The base joint of a robot arm is driven through a spur gear pair. Design the small gear on the motor's shaft.

Positions in mm from the motor's flange face, along the shaft:

- Shaft Ø22, shoulder at 7, end at 55, key 6 wide standing 2.5 proud, M6 thread in the end. A Ø30 washer clamps the gear.
- Large gear: 90 teeth, module 1.5, 20° pressure angle, 16 wide, from 37 to 53. Centre distance 87.75.
- Motor and gear go in together through a Ø50 hole.
- Motor torque 45 N m at peak; up to 4120 rpm, reversing all day, in grease.
- Slight backlash is allowed, as a reducer follows.
- Quantity: 300 a year.

The centre distance fixes 27 teeth: 2 × 87.75 / 1.5 = 117, less 90. At 43.5 mm over the tips the gear passes the Ø50 hole.

At peak the teeth carry 45 N m / 20.25 mm = 2220 N. Over the 16 mm of contact that bends them to about 2220 / (16 × 1.5 × 0.35) = 264 MPa. With constant reversing this calls for a hard skin on a tough core, so the steel is 16MnCr5, hobbed and case-hardened.

The flanks are not ground. Each tooth is cut 0.09 mm thin, so distortion in the quench cannot jam the mesh. Only the bore is ground.

- The teeth are 20 mm wide and overlap the large gear at both ends.
- A Ø34 hub reaches back to the shaft's shoulder. It is smaller than the tooth roots, so the hob runs out freely.
- The gear ends 0.3 mm beyond the shaft, so the washer clamps the gear and not the shaft.

The model, in build123d:

```python
"""Pinion 1."""

import math
from dataclasses import dataclass
from build123d import *

LEAD = 0.5  # lead-in chamfer of seats and spigots


def polar(radius, angle):
    return radius * math.cos(math.radians(angle)), radius * math.sin(math.radians(angle))


def circle_of(count, d, first=0):
    return [polar(d / 2, first + 360 * k / count) for k in range(count)]


def outline(corners, at=Plane.XY):
    """A polygon; a corner with a third number is rounded to that radius."""
    with BuildSketch(at) as sketch:
        with BuildLine():
            Polyline([c[:2] for c in corners], close=True)
        make_face()
        for x, y, radius in (c for c in corners if len(c) == 3):
            fillet(sketch.vertices().sort_by_distance((x, y, 0))[0], radius)
    return sketch.sketch


def patch(size, at=Plane.XY, spots=((0, 0),)):
    """Circles (size is a diameter) or rectangles (size is width, height and corner radius)."""
    with BuildSketch(at) as sketch:
        with Locations(*spots):
            if not isinstance(size, tuple):
                Circle(size / 2)
            elif size[2]:
                RectangleRounded(*size)
            else:
                Rectangle(*size[:2])
    return sketch.sketch


def turned(corners, at=Plane.XY, mode=Mode.ADD):
    """Revolves an outline of (radius, height) corners about the plane's normal."""
    revolve(outline(corners, Plane(at.origin, x_dir=at.x_dir, z_dir=-at.y_dir)), Axis(at.origin, at.z_dir), mode=mode)


def boss(size, at, height, taper=0, spots=((0, 0),), mode=Mode.ADD):
    extrude(patch(size, at, spots), height, dir=at.z_dir, taper=taper, mode=mode)


def hollow(size, at, height, spots=((0, 0),)):
    boss(size, at, height, spots=spots, mode=Mode.SUBTRACT)


@dataclass(frozen=True)
class Motor:
    """A flange servo motor: the flange's face is z = 0, the shaft points to +z."""
    frame: float
    flange: float
    pilot: tuple  # diameter, length
    circle: float
    screw: int
    shaft: tuple  # diameter, length
    key: tuple  # width, height above the shaft
    ends: tuple  # of stator, brake and encoder, behind the flange's face

    @property
    def spots(self):
        return circle_of(4, self.circle, 45)


MOTOR130 = Motor(130, 12, (110, 5), 145, 8, (22, 55), (6, 2.5), (122, 156, 203))
MODULE = 1.5
TEETH1 = (27, 90)


def keyway(d, width, proud, start, end):
    hollow((d / 2 + proud + 0.3, width, 0), Plane.XY.offset(start), end - start, [((d / 2 + proud + 0.3) / 2, 0)])


def lathe_piece(outside, inside):
    turned([*outside, *inside[::-1]])


def gear_blank_r(teeth):
    return MODULE * (teeth + 2) / 2


BACKLASH = 0.09  # of each gear


def gear_teeth(teeth, z0, z1):
    """Cuts involute gaps of 20 degrees; a tooth stands on +x."""
    pitch, root = MODULE * teeth / 2, MODULE * (teeth / 2 - 1.25)
    base, tip = pitch * math.cos(math.radians(20)), gear_blank_r(teeth) + 0.3

    def half_gap(r):
        slope = math.acos(min(base / r, 1))
        return 90 / teeth + math.degrees(BACKLASH / 2 / pitch + math.tan(slope) - slope - math.tan(math.radians(20)) + math.radians(20))
    start = max(base, root)
    flank = [start + (tip - start) * k / 4 for k in range(5)]
    with BuildSketch(Plane.XY.offset(z0)) as gap:
        with BuildLine():
            sides = [Spline([polar(r, 180 / teeth + way * half_gap(r)) for r in flank]) for way in (1, -1)]
            Line(sides[0] @ 1, sides[1] @ 1)
            Polyline(sides[0] @ 0, *[polar(root, 180 / teeth + way * half_gap(start)) for way in (1, -1) if start > root], sides[1] @ 0)
        make_face()
    cutter = Solid.extrude(gap.sketch.face(), (0, 0, z1 - z0))
    add([cutter.rotate(Axis.Z, 360 * k / teeth) for k in range(teeth)], mode=Mode.SUBTRACT)


def hub_bore(d, z0, z1):
    return [(d / 2 + LEAD, z0), (d / 2, z0 + LEAD), (d / 2, z1 - LEAD), (d / 2 + LEAD, z1)]


def pinion_outlines(motor, teeth, hub, width):
    """In its motor's frame: it stands on the shaft's shoulder, and a little proud of its end."""
    z0, z1, tip = motor.pilot[1] + 2, motor.shaft[1] + 0.3, gear_blank_r(teeth)
    return [(hub / 2, z0), (hub / 2, z1 - width), (tip - LEAD, z1 - width), (tip, z1 - width + LEAD), (tip, z1 - LEAD), (tip - LEAD, z1)], hub_bore(motor.shaft[0], z0, z1)


PINION_WIDTHS = (20, 15)
PINION1 = pinion_outlines(MOTOR130, TEETH1[0], 34, PINION_WIDTHS[0])

with BuildPart() as pinion:
    lathe_piece(*PINION1)
    gear_teeth(TEETH1[0], PINION1[0][1][1], PINION1[0][-1][1])
    keyway(MOTOR130.shaft[0], *MOTOR130.key, 0, 60)

result = pinion.part
```
